A laboratory shaker has a heated and cooled tube block, clamped over a heat sink with a 40 x 40 x 4 mm Peltier module between them. The part wanted here surrounds the module. It locates the module until the clamping, backs the foil heater and keeps moist room air off the cold side.

The datum is the module's centre on the sink's flat top. The block's underside is at z = 6, with a 40 x 40 mm pedestal down to the module; the self-adhesive heater under it is 0.3 mm thick and covers 67 x 64 mm round the module. M3 screws at x = ±27, y = ±17 clamp with 880 N, which must stay on the module. A cut-out, the heater's tab, the leads and their 3.4 mm holes in the sink, which are sealed with silicone, lie within x = -43.2 to -20 and y = -26 to 12.

The cover is lowered round the part, which must seal against its inner wall: 98 x 85 mm with 5 mm corners, leaning inward by 1.5 degrees above a lower edge that is rounded by 1.5 mm.

The heater runs at 110 °C, and a fault may bring 135 °C. Yearly need: 2,000.

Sealing, locating and backing the heater all suit one soft sheet, so this is a single frame of self-adhesive, closed-cell silicone sponge, cut on a steel-rule die and stuck to the sink. Silicone stands 135 °C, and closed cells keep moist air out.

The sheet is 6 mm thick, the same as the gap. In height only the heater squeezes it, by 0.3 / 6 = 5%, so nearly all the clamping force stays on the module.

Outside it measures 100 x 87 mm, 1 mm a side more than the cover's wall, and so it is pressed into the cover all round.

The 40 mm window holds the module on three sides. The fourth opens into a bay 24 x 56 mm for the cut-out, leads and two of the screws. The strip left outside this bay is 6 mm wide, as wide as it is high, and its inner edge stays 0.8 mm clear of the lead holes. Over the bay the heater, which reaches x = -33.5, has no foam behind it and is held by its own adhesive alone. So the need to back it is missed on 13.5 x 56 = 756 of its 67 x 64 - 40 x 40 = 2,688 mm², or 28%. Pads of the same sponge, cut from what falls out of the bay, must be stuck to the sink there, between the leads and clear of the cut-out, the heater's tab and the screws. On the other side two ears of the window reach x = 30, which leaves 1.5 mm round the other screws.

CAD program (FreeCAD, mm):

```python
"""Foam frame. Locates the Peltier module and backs the heater. Stuck to the sink and pressed into the cover all round, it keeps room air off the cold side."""

import FreeCAD as App
import Part
from FreeCAD import Vector

FLANGE_Z = 100
COVER_WALL = 3
COLUMN, ROW = 27, 17
PELTIER = 40
PELTIER_T = 4
PEDESTAL_H = 2
SINK_TOP = FLANGE_Z - COVER_WALL
PEDESTAL_Z = SINK_TOP + PELTIER_T
BLOCK_Z = PEDESTAL_Z + PEDESTAL_H
FRAME = (100, 87)
FOAM_T = BLOCK_Z - SINK_TOP
NOTCH_HALF_W = 28


def round_corners(shape, radius):
    return shape.makeFillet(radius, [e for e in shape.Edges if e.BoundBox.ZLength > FOAM_T / 2])


frame = Part.makeBox(*FRAME, FOAM_T, Vector(-FRAME[0] / 2, -FRAME[1] / 2, 0))
frame = round_corners(frame, 6)

opening = Part.makeBox(PELTIER, PELTIER, FOAM_T, Vector(-PELTIER / 2, -PELTIER / 2, 0))

# room for the cut-out and the leads
notch_l = (FRAME[0] - PELTIER) / 2 - FOAM_T
notch = Part.makeBox(notch_l, 2 * NOTCH_HALF_W, FOAM_T, Vector(-PELTIER / 2 - notch_l, -NOTCH_HALF_W, 0))

# for the stack screws
slot_l = 2 * COLUMN + FOAM_T
slots = [Part.makeBox(slot_l, FOAM_T, FOAM_T, Vector(-slot_l / 2, y - FOAM_T / 2, 0)) for y in (ROW, -ROW)]

opening = opening.multiFuse([notch] + slots).removeSplitter()
opening = round_corners(opening, 0.5)

result = frame.cut(opening)
Part.show(result)
```
